Between the shin and the sole of a small robot's foot, one rigid piece must join the two round a wheel motor that lies lengthwise in the foot. A support holds the robot by its pelvis, but the piece must bear the robot's weight of 15 N should it be set on its feet. In mm from the knee axis (x across, y backward, z up), the shin's flat end is at z = −40, with screw holes at x = ±5, y = 0, a peg hole 4.4 across and 2 deep at y = 10 and its back at y = 15, and the sole plate's top is at z = −70, with screws at x = ±12.7, y = −6.5 and 6. The motor's gearbox is 18.8 wide and 22.5 high, stands on the sole and has a cross hole for an M3 bolt at y = −6.5, z = −50; wheels 34 across turn beside it about y = −27, z = −58.75, and two boot halves need a screw point at y = 21, z = −49 and a hole for a peg 4 across and 3 long at y = 0, z = −65 on each side, in faces at x = ±15.7. Twenty a year, the same for both feet.

The motor fills the middle, so the piece is an arch. Two legs, 6.1 mm thick, stand on the sole beside the gearbox, under a 7.3 mm roof that meets the shin. The slot is 19.2 mm wide, 0.2 mm clear on each side.

The wheels' rear edge is at y = −10, so the arch starts at −9.5. Behind, it is flush with the shin, and an 8 mm high ear on each side runs on to y = 25 for the boot's screw.

Two screws go up through the roof with their heads sunk above the motor. A 4 mm peg beside them stops the foot from twisting. The M3 bolt crosses both legs and the gearbox, with a shallow square recess at each end for head and nut.

PETG holds thread-forming screws well. The piece is filament-printed on its front, so that the layers run round the arch and the legs do not split from the roof. Left and right sides are alike, so it fits both feet.

The part in build123d (millimetres):

```python
"""Ankle. A post that straddles the wheel motor, with an ear for each half of the boot."""

from build123d import *

LEFT, RIGHT = 1, -1
SIDES = {RIGHT: "right", LEFT: "left"}
OUT = (1, 0, 0)
UP = (0, 0, 1)
CUT = Mode.SUBTRACT
STANDING = (Align.CENTER, Align.CENTER, Align.MIN)
PLAY = 0.2  # round a bought part in a printed pocket
LEAD_IN = 0.4
SMALL, LARGE = 2.2, 2.9  # thread-forming screws, ISO 7049
PILOT = {SMALL: 1.75, LARGE: 2.3}
CLEAR = {SMALL: 2.5, LARGE: 3.3}
HEAD_ROOM = {SMALL: 4.8, LARGE: 6.2}
TT_W = 22.5
TT_T = 18.8
TT_HOLE_BACK = 20.5
TT_HOLE_UP = 8.75
SHIN_L = 73
SHIN_BOTTOM = -40
ANKLE_Y, ANKLE_X, ANKLE_SCREWS, ANKLE_SEAT, ANKLE_PEG_Y, MOTOR_BOLT_SEAT = (-9.5, 15), 15.7, (-5, 5), SHIN_BOTTOM - 3, 10, 14.7
SOLE_T = 3
SOLE_TOP = SOLE_T - SHIN_L
SOLE_SCREWS = [(x, y) for x in (-12.7, 12.7) for y in (-6.5, 6)]
WHEEL_Y = -27
WHEEL_Z = SOLE_TOP + TT_W / 2
MOTOR_BOLT = (WHEEL_Y + TT_HOLE_BACK, WHEEL_Z + TT_HOLE_UP)
BOOT_SCREW = (21, -49)
EAR_H = 8
BOOT_PEG = (0, -65)
PEG_D = 4
PEG_L = 3


def block(x, y, z, mode=Mode.ADD):
    """A box between the limits x, y and z."""
    with Locations(tuple(sum(span) / 2 for span in (x, y, z))):
        Box(*(abs(b - a) for a, b in (x, y, z)), mode=mode)


def both(half, middle=0):
    return middle - half, middle + half


def posts(starts, way, d, length, mode=Mode.ADD):
    with Locations(*[Plane(start, z_dir=way) for start in starts]):
        Cylinder(d / 2, length, align=STANDING, mode=mode)


def holes(starts, way, d, depth, lead_in=0):
    posts(starts, way, d, depth, CUT)
    if lead_in:
        with Locations(*[Plane(start, z_dir=way) for start in starts]):
            Cone(d / 2 + lead_in, d / 2, lead_in, align=STANDING, mode=CUT)


def pilots(starts, way, size, depth):
    holes(starts, way, PILOT[size], depth, LEAD_IN)


def screw_seats(seats, way, size, grip, sunk=12):
    """Clearance holes from the seats along way, counterbored back to the outside."""
    holes(seats, way, CLEAR[size], grip)
    holes(seats, -Vector(way), HEAD_ROOM[size], sunk)


inner = TT_T / 2 + PLAY
with BuildPart() as ankle:
    block(both(ANKLE_X), ANKLE_Y, (SOLE_TOP, SHIN_BOTTOM))
    block(both(ANKLE_X), (ANKLE_Y[1], BOOT_SCREW[0] + 4), both(EAR_H / 2, BOOT_SCREW[1]))
    block(both(inner), (-20, 40), (SOLE_TOP, SOLE_TOP + TT_W + PLAY), CUT)
    block(both(inner), (ANKLE_Y[1], 40), (SOLE_TOP, SHIN_BOTTOM), CUT)
    posts([(0, ANKLE_PEG_Y, SHIN_BOTTOM)], UP, 4, 1.8)
    chamfer(ankle.edges().group_by(Axis.Z)[-1], LEAD_IN)
    screw_seats([(x, 0, ANKLE_SEAT) for x in ANKLE_SCREWS], UP, LARGE, SHIN_BOTTOM - ANKLE_SEAT, 5)
    holes([(-ANKLE_X, *MOTOR_BOLT)], OUT, CLEAR[LARGE], 2 * ANKLE_X)
    pilots([(x, y, SOLE_TOP) for x, y in SOLE_SCREWS], UP, SMALL, 7.5)
    for side in SIDES:
        block((side * MOTOR_BOLT_SEAT, side * ANKLE_X), both(4.2, MOTOR_BOLT[0]), both(4.2, MOTOR_BOLT[1]), CUT)
        pilots([(side * ANKLE_X, *BOOT_SCREW)], (-side, 0, 0), LARGE, ANKLE_X - inner)
        holes([(side * ANKLE_X, *BOOT_PEG)], (-side, 0, 0), PEG_D + PLAY, PEG_L + 0.5, LEAD_IN)

result = ankle.part
```
